- Takes the belt's drive into the elbow reducer of a robot, at up to 5,470 rpm and 2.7 N m. The belt pulls it sideways with up to 300 N.
- All positions are from the outer face of the belt pulley:
  - Pulley: 0 to 11 mm, D-shaped 12 mm bore, set screw.
  - Ball bearing 12 × 24 × 6: 17 to 23 mm; its ring is pressed on.
  - Lip seal for a 15 mm track: 23 to 28 mm.
  - Wave generator, D-shaped 12 mm bore: 28.5 to 40 mm. It must not creep or rattle when the drive reverses.
  - Pilot bearing 10 × 19 × 5: from 57 mm, in the reducer's turning cup. It needs a little end play.
- Grease beyond the seal, dry belt room before it.
- 2,000 a year.

Each neighbour asks for its own diameter, so the shaft is a row of steps, turned from tempered 42CrMo4. The seats of bearing and wave generator and the seal's track are ground.

The pulley slides on at 11.97 mm, against a flat 0.5 mm deep. The bearing's seat is 12.005. Next comes a 15 mm collar that does three jobs: it stops the bearing, carries the seal's lip and stops the wave generator.

The generator is pressed onto 12.02 mm, since a sliding fit would rattle at each reversal. A flat backs up the press, and an E-clip in a 9 mm groove at 40 mm holds it endwise. No torque passes beyond it, only some bending from the belt's pull.

The shaft then drops to 11.1 mm and ends in a 9.97 mm tip. Its shoulder at 56.8 leaves the pilot bearing 0.2 mm of play. The generator has to pass the 11.1 mm length on its way to its seat. The flat in its bore lies 5.51 mm from the axis and a round shaft would reach 5.55, so it would scrape by 0.04 mm. The shaft's flat under the generator, 5.5 mm from the axis, therefore runs on to the shoulder at 56.8.

The belt pulls 14.5 mm outside the bearing's middle: 300 × 0.0145 = 4.4 N m, or 26 MPa. The pilot bearing, 39.5 mm further in, holds against it with 300 × 14.5 / 39.5 = 110 N. That bends the clip's groove, 19.5 mm away, with 2.1 N m, or 30 MPa on 9 mm. Even four times that at the groove's sharp corners, 120 MPa, is far below the 400 MPa or so that tempered 42CrMo4 bears in rotation.

The part in FreeCAD (millimetres):

```python
"""J3 input shaft."""

import FreeCAD as App
import Part
from FreeCAD import Vector

EDGE, PLAY = 0.3, 0.05      # PLAY widens the clip's groove
SLIP = 0.03
SNUG = 0.005
GRIP = 0.02


def contour(steps):
    """(r, z) from end to end, with every standing edge chamfered."""
    points, z0 = [], 0
    for k, (d, z1) in enumerate(steps):
        first = k == 0 or d - steps[k - 1][0] > 2 * EDGE
        last = k == len(steps) - 1 or d - steps[k + 1][0] > 2 * EDGE
        points += [(d / 2 - EDGE, z0), (d / 2, z0 + EDGE)] if first else [(d / 2, z0)]
        points += [(d / 2, z1 - EDGE), (d / 2 - EDGE, z1)] if last else [(d / 2, z1)]
        z0 = z1
    return points


SHAFT_FLAT = 0.5
CLIPS = {8: (6, 12, 0.7), 12: (9, 18.5, 1.1)}      # DIN 6799, by shaft: groove, outside, thickness
J3_SHAFT = [(12 - SLIP, 16.5), (12 + SNUG, 23), (15, 28.5), (12 + GRIP, 43), (11.1, 56.8), (10 - SLIP, 63.5)]      # (diameter, to z)
CLIP_Z = 40      # where the groove of an E-clip begins


def shaft_flats(*lands):
    """Flats for set screws and D-bores: (diameter, from z, to z)."""
    return [Part.makeBox(SHAFT_FLAT + 0.1, 2 * d, z1 - z0, Vector(d / 2 - SHAFT_FLAT, -d, z0)) for d, z0, z1 in lands]


J3_SHAFT_CUTS = shaft_flats((12, -1, 11), (12, 28.5, 56.8))      # the second runs on to the last shoulder, so that the generator's D-bore passes


def spun(section):
    """A body of revolution about Z from its section (r, z)."""
    points = [Vector(r, 0, z) for r, z in section]
    face = Part.Face(Part.makePolygon(points + points[:1]))
    return face.revolve(Vector(0, 0, 0), Vector(0, 0, 1), 360)


def clip_groove(d, z):
    """The ring that is cut for an E-clip on a shaft of diameter d."""
    root, _, thickness = CLIPS[d]
    width = thickness + PLAY
    ring = Part.makeCylinder(d / 2 + 1, width, Vector(0, 0, z))
    return ring.cut(Part.makeCylinder(root / 2, width, Vector(0, 0, z)))


length = J3_SHAFT[-1][1]
shaft = spun(contour(J3_SHAFT) + [(0, length), (0, 0)])
shaft = shaft.cut(clip_groove(12, CLIP_Z))
for flat in J3_SHAFT_CUTS:
    shaft = shaft.cut(flat)

result = shaft
Part.show(result)
```
